- Screens a sensitive amplifier on the underside of a detector board from electrical noise.
- Datum: middle of the board's length, on the row of detectors; z = 0 at the board's underside, positive downward.
- Board: 77 mm long, from y = -14 to 8, 1.6 mm thick.
- Three soldered brass spacers, 4 mm across and 3 mm long, at x = 0 and ±27, y = -7.5. They are the earth connection, and M2 screws pass through them.
- A cable plug, centred 35 mm from the middle, must stay free.
- Indoors, no outside load.
- 1,500 a year.

A channel under the board covers the amplifier from below and along both edges. I cut it from 1 mm 5052 sheet, which bends to an inside radius of one thickness, and fold it twice. No mould is needed for so plain a shape.

The floor lies on the spacers, so the parts on the board have 3 mm. The sides are 6 mm high outside. They rise past the board's edge and end 0.4 mm beyond its far face, leaving no gap to look through from the side; from above, a 0.8 mm slot stays open along each edge. Inside, the channel is 23.6 mm wide, 0.8 mm clear of the board on each side.

It is 61 mm long and stops 4.5 mm short of the plug's centre; the ends stay open.

Three 2.4 mm holes take the screws. The sheet is anodised black, which insulates, so the earth points are masked.

The model, in build123d:

```python
"""Shield. A channel under the detector board's amplifier.

z = 0 is the outer face of its floor, 4 mm below the board's underside, and z points up to the board; x and y are the brief's.
"""

from build123d import *

M2_HOLE = 2.4
FIX_OFF, FIX_X = 7.5, (-27, 0, 27)
SHIELD_L = 61
SHIELD_T = 1
SHIELD_R = 1
SHIELD_H = 6
SHIELD_PLAY = 0.8
DETECTOR_EDGES = (-38.5, 38.5, -14, 8)
FIXINGS = [(x, -FIX_OFF) for x in FIX_X]

low, high = DETECTOR_EDGES[2] - SHIELD_PLAY, DETECTOR_EDGES[3] + SHIELD_PLAY
with BuildPart() as shield:
    with BuildSketch(Plane.YZ) as channel:
        for out, mode in ((SHIELD_T, Mode.ADD), (0, Mode.SUBTRACT)):
            with Locations(((low + high) / 2, SHIELD_H)):
                RectangleRounded(high - low + 2 * out, 2 * (SHIELD_H - SHIELD_T + out), SHIELD_R + out, mode=mode)
        split(bisect_by=Plane.XZ.offset(-SHIELD_H))
    extrude(amount=SHIELD_L / 2, both=True)
    with Locations(*FIXINGS):
        Hole(M2_HOLE / 2)

result = shield.part
```
